Pitch control of a hand-launched glider comes from one flap behind its stabiliser. The hinge is a film strip 10 mm wide, glued underneath at x 656, measured from the nose, and 1.8 mm below the tail's middle plane. The opening for the flap is 201.5 mm wide, and the stabiliser around it is a 5 mm symmetrical section whose trailing edge runs on to x 681.7 at the centre. The flap turns 20 degrees each way. A lever 2.2 mm thick passes up through its middle from x 661.8 to 672.2 and is keyed by two carbon rods, 1 x 1 x 100 mm, at x 663.5 and 670.5. At 50 km/h the air resists with at most 0.007 N m. One per glider: 10,000 a year.

The load is tiny and the flap sits at the very tail, so it is moulded foam, continuing the stabiliser's section. It tapers from about 4 mm at the hinge to a rounded 3 mm edge, the least that I trust the beads to fill.

It is 198.5 mm long, leaving 1.5 mm at each end. Its front wall stands 1.1 mm behind the hinge line, which keeps its top edge off the stabiliser at 20 degrees up, and leans back 6 degrees. A flat rebate underneath takes the film.

All the torque enters at the middle, where foam alone would tear round the lever. Two grooves, 1.1 mm wide and open at the top, hold the carbon rods across half the span. They key the lever in its 2.3 mm slot and spread its force into the foam.

CAD program (CadQuery, mm):

```python
"""Elevator."""

import math
import cadquery as cq

PLAY = 0.1  # a side, round the hinge's film in its rebate
GLUE = 0.05  # a side, in a glued seat
EDGE_T = 3
EDGE_ROUND = 0.85
HINGE_T = 0.05
HINGE_W = 10
HINGE_VEE = 6
SURFACE_GAP = 1.5
STIFFENER, STIFFENER_L = 1, 100
HORN_T = 2.2
HORN_EYE = 1.7
TAIL_FOIL = [(1, 25), (4, 42), (10, 69), (20, 91), (35, 100), (55, 91), (72, 66), (87, 33)]  # per cent of the chord behind the nose's round, of the thickness beyond EDGE_T
STAB_PLAN = [  # y, leading edge, trailing edge, thickness
    (0, 590.8, 681.7, 5), (25, 591.8, 681.3, 5), (50, 595.3, 680, 4.9), (74, 601.2, 677.8, 4.9), (94, 608.4, 674.9, 4.8), (110, 616.6, 671.2, 4.5),
    (122, 624.7, 667.6, 4.1), (130, 631.8, 664.6, 3.7), (133.5, 636.8, 663, 3.4), (135, 642, 662.3, 3.1)]
ELEVATOR_X = 656
ELEVATOR_Z = -1.8
ELEVATOR_L = 200
ELEVATOR_GAP = 2.2
ELEVATOR_STIFFENERS = (663.5, 670.5)


def block(x, y, z):
    """A box between two x, two y and two z."""
    size = (x[1] - x[0], y[1] - y[0], z[1] - z[0])
    return cq.Workplane("XY").box(*size, centered=False).translate((x[0], y[0], z[0]))


def about(middle, size):
    return middle - size / 2, middle + size / 2


def foil_section(upper, lower, y):
    """An aerofoil through (x, height) points that run from behind its nose to its trailing edge, which is rounded; lower begins at the nose."""
    tail, r = upper[-1]
    profile = [(tail - EDGE_ROUND * r, r), *upper[-2::-1], *lower[:-1], (tail - EDGE_ROUND * r, -r)]
    stations = [math.sqrt(max(x - lower[0][0], 0) / (profile[0][0] - lower[0][0])) for x, _ in profile]
    knots = [1 - s if k < len(upper) else 1 + s for k, s in enumerate(stations)]
    points = [cq.Vector(x, y, h) for x, h in profile]
    round_points = [cq.Vector(tail + EDGE_ROUND * r / 3, y, h) for h in (-0.8 * r, 0.8 * r)]
    edge = cq.Edge.makeBezier([points[-1], *round_points, points[0]])
    return cq.Wire.assembleEdges([cq.Edge.makeSpline(points, parameters=knots), edge])


def tail_section(y, nose, tail, thickness):
    """A symmetrical section with a round nose."""
    r = EDGE_T / 2
    upper = [(nose + r - r * math.cos(a), r * math.sin(a)) for a in map(math.radians, (40, 78))]
    upper += [(nose + r + (tail - nose - r) * f / 100, r + (thickness / 2 - r) * t / 100) for f, t in [*TAIL_FOIL[1:], (100, 0)]]
    return foil_section(upper, [(nose, 0), *((x, -h) for x, h in upper)], y)


def skin_top(skin, x, y):
    """Where a skin's top lies over a point of the plan."""
    line = cq.Edge.makeLine(cq.Vector(x, y, -10), cq.Vector(x, y, 10))
    return max(v.Z for v in line.intersect(skin).Vertices())


rows = [(-y, *rest) for y, *rest in STAB_PLAN[:0:-1]] + STAB_PLAN
stab_skin = cq.Solid.makeLoft([tail_section(*row) for row in rows])

# All behind the rear wall of the vee over the hinge
front = ELEVATOR_X + ELEVATOR_GAP / 2
flare = 15 * math.tan(math.radians(HINGE_VEE))
behind_hinge = (
    cq.Workplane("XZ")
    .polyline([
        (front, ELEVATOR_Z - 5),
        (front, ELEVATOR_Z),
        (front + flare, ELEVATOR_Z + 15),
        (ELEVATOR_X + 60, ELEVATOR_Z + 15),
        (ELEVATOR_X + 60, ELEVATOR_Z - 5),
    ])
    .close()
    .extrude((ELEVATOR_L - SURFACE_GAP) / 2, both=True)
)
elevator = cq.Workplane(obj=stab_skin).intersect(behind_hinge)

# The flat under the hinge line on which its strip is glued
elevator = elevator.cut(
    block(about(ELEVATOR_X, HINGE_W + 2 * PLAY), about(0, ELEVATOR_L), (-10, ELEVATOR_Z + HINGE_T / 2))
)

# Grooves for strips along y that lie flush with the skin's top at their ends
for x in ELEVATOR_STIFFENERS:
    top = skin_top(stab_skin, x, STIFFENER_L / 2)
    elevator = elevator.cut(
        block(about(x, STIFFENER + 2 * GLUE), about(0, STIFFENER_L + 2 * GLUE), (top - STIFFENER, top + 4))
    )

# Slot for the horn's tab
horn_tab = (ELEVATOR_STIFFENERS[0] - HORN_EYE, ELEVATOR_STIFFENERS[1] + HORN_EYE)
elevator = elevator.cut(block(horn_tab, about(0, HORN_T + 2 * GLUE), (-10, 10)))

result = elevator
```
